This part centres a drone propeller and its motor bell, and passes up to 190 N of upward thrust to the bearings; torque goes from bell to propeller by other screws. Heights count from the motor's mounting face, which it mustn't reach. Two 15 x 28 x 7 mm ball bearings sit at 5.5 to 12.5 and 29 to 36 mm, and a 15 x 1 mm circlip fits under the lower one. The aluminium bell has a 15 mm bore from 36 to 43.7 mm, a chamfer that widens it to 16.2 mm at 44.3 mm, then a 20 mm recess to its top at 46.5 mm, where the propeller's 16 mm bore begins. The bell must come out of the bearings for repair, in wet and corrosive mist at up to 4,400 rpm. Build quantity is 1,600 a year.

Corrosive mist and bearing seats point to stainless 420, turned and then ground on its fits. With no torque to carry, it can be hollow: an 11 mm blind bore from below leaves a 2 mm wall, or 1.65 mm at the circlip groove.

The bearing length is 15.00 mm, a push fit, so the bell pulls out once the circlip is off. Above 36 mm the diameter grows to 15.04 mm and presses into the bell.

A 19 mm head lies in the bell's recess. Thrust lifts the bell against this head, and the circlip passes the force to the lower bearing. Above the head, a 15.98 mm pilot stands 5 mm into the propeller's bore, with a chamfer to lead it in.

CAD program (build123d, mm):

```python
"""Motor shaft."""

import math
from build123d import *

BASE_H = 36
BEARING, BEARING_Z = (15, 28, 7), (5.5, 29)
CAP_Z = (38.5, 44.5, 46.5)
SHAFT_FOOT, SHAFT_HEAD, SHAFT_BORE, SHAFT_PRESS, CLIP_GROOVE = 2.5, (19, 2), (11, 36), 0.04, (14.3, 1.1)
PILOT_D, PILOT_H, PILOT_PLAY = 16, 5, 0.02  # centres the propeller


def tan(degrees):
    return math.tan(math.radians(degrees))


def turned(profile, axis=Axis.Z, mode=Mode.ADD):
    """Revolves a half section, given as (diameter, station) corners."""
    corners = [(d / 2, 0, s) if axis == Axis.Z else (s, 0, d / 2) for d, s in profile]
    add(Solid.revolve(Face(Wire.make_polygon(corners)), 360, axis), mode=mode)


SHAFT_NECK = CAP_Z[2] - SHAFT_HEAD[1] - 0.2
CLIP_Z = BEARING_Z[0] - CLIP_GROOVE[1]


def shaft_profile(stock=0):
    """stock: left on the diameter for grinding."""
    d = BEARING[0] + stock
    return [(d - 1, SHAFT_FOOT), (d, SHAFT_FOOT + 0.5), (d, BASE_H), (d + SHAFT_PRESS, BASE_H + 1), (d + SHAFT_PRESS, SHAFT_NECK - 0.4), (d + 0.8, SHAFT_NECK),
            (SHAFT_HEAD[0], SHAFT_NECK), (SHAFT_HEAD[0], SHAFT_NECK + SHAFT_HEAD[1])]


def pilot_profile(stock=0):
    """From the top down to the head."""
    d, top = PILOT_D - PILOT_PLAY + stock, CAP_Z[2] + PILOT_H
    return [(d - 1.6, top), (d, top - 0.8), (d, SHAFT_NECK + SHAFT_HEAD[1])]


with BuildPart() as shaft:
    turned([(0, SHAFT_FOOT), *shaft_profile(), *pilot_profile()[::-1], (0, CAP_Z[2] + PILOT_H)])
    turned([(CLIP_GROOVE[0], CLIP_Z), (20, CLIP_Z), (20, BEARING_Z[0]), (CLIP_GROOVE[0], BEARING_Z[0])], mode=Mode.SUBTRACT)
    turned([(0, 0), (SHAFT_BORE[0], 0), (SHAFT_BORE[0], SHAFT_BORE[1] - SHAFT_BORE[0] / 2 * tan(20)), (0, SHAFT_BORE[1])], mode=Mode.SUBTRACT)

result = shaft.part
```
